Each time a fitter services the sensors of a motor on a rented machine, this closure comes off the feedback housing and must go back tight against coolant. The housing's flat rear face, the datum, is 81 across, more at its four pads, with a 62 opening; round that runs a groove from 64.3 to 68.7 diameter, 1.15 deep, with a 1.5 O-ring, and outside it four blind M3 threads, 6.4 deep, lie on a 74 circle at 45 degrees, for button-head screws 8 long. It carries no load but the squeezed ring and an occasional knock, may be up to 90 across and 6 thick, and 1,500 are needed a year.

The groove is in the housing, so all the seal wants here is a flat, smooth face. That makes a plain disc enough: laser cut from 5052-H32 sheet and painted.

I make it 82 across, which just covers the housing's round edge. At 3 thick it leaves an 8 mm screw 5 of thread, and it stays stiff over the 52 between neighbouring screws. The 3.4 holes begin at radius 35.3, and the O-ring's groove ends at 34.35. The screws are therefore outside the seal and need no sealing of their own. The four holes are evenly spaced, so the fitter can put the cover on in any quarter turn.

The model, in build123d:

```python
"""Rear cover."""

from math import cos, radians, sin
from build123d import *

CORNER_ANGLE = 45
COVER_D, COVER_T = 82, 3
COVER_PCD = 74
CLEAR_M3 = 3.4


def polar(r, angle):
    return r * cos(radians(angle)), r * sin(radians(angle))


def circle_of(pcd, count, first):
    """Points evenly spaced on a pitch circle."""
    return [polar(pcd / 2, first + 360 * k / count) for k in range(count)]


COVER_POINTS = circle_of(COVER_PCD, 4, CORNER_ANGLE)
outer = COVER_D
bore = 0
thickness = COVER_T
points = COVER_POINTS
hole_d = CLEAR_M3

with BuildPart() as disc:
    with BuildSketch():
        Circle(outer / 2)
        if bore:
            Circle(bore / 2, mode=Mode.SUBTRACT)
        with Locations(*points):
            Circle(hole_d / 2, mode=Mode.SUBTRACT)
    extrude(amount=thickness)

result = disc.part
```
